Design the beam that spans a shredder's platform from side to side, under a 10 mm deck or as a low tie between the legs. It fits between legs, or between side beams, that are 100 mm wide and have their inner faces 925 either side of the platform's middle; the side beams are 100 high, with their tops flush under the deck. Four of them lie in pairs, each under a reducer, whose pedestal stands on the deck from 30 on one side of the middle to 630 on the other and, in a jam, twists the pair with 26 kNm in the beams' upright plane; the machine works in dust and wet waste under a roof, and needs 14 of these beams, or 560 a year.

I size the section for the pair under a reducer. If each beam takes half of the 26 kNm, its ends react with 13,000,000 / 1,850 = 7.0 kN. The bending peaks at the pedestal's far end, 895 mm from the beam's end: 7.0 x 0.895 = 6.3 kNm. A square tube of 100 with 5 mm walls has a section modulus of about 55,000 mm³, so the stress is 6,300,000 / 55,000 = 114 MPa. S235 carries that with room for the reducer's weight.

At 100 high, the beam is also level with the side beams above and below, so the deck lies flat on all of them.

The length is 1,850 mm, sawn square. Legs and side beams have their inner faces the same distance apart, so all 14 are one piece without holes or mitres. They are welded in and painted with the platform.

The model, in OpenSCAD:

```openscad
// Cross beam.

$fn = 96;

DECK_W = 2050;
TUBE = 100;
TUBE_WALL = 5;
TUBE_R = 8;
LEG_X = (DECK_W - TUBE) / 2;
CROSS_L = 2 * LEG_X - TUBE;

eps = 1;

module rounded_square(size, r) {
    offset(r = r)
        square(size - 2 * r, center = true);
}

// Square tube along +x, resting on z = 0
module tube(length) {
    translate([0, 0, TUBE / 2])
        rotate([90, 0, 90])
            difference() {
                linear_extrude(height = length)
                    rounded_square(TUBE, TUBE_R);
                translate([0, 0, -eps])
                    linear_extrude(height = length + 2 * eps)
                        rounded_square(TUBE - 2 * TUBE_WALL, TUBE_R - TUBE_WALL);
            }
}

tube(CROSS_L);
```
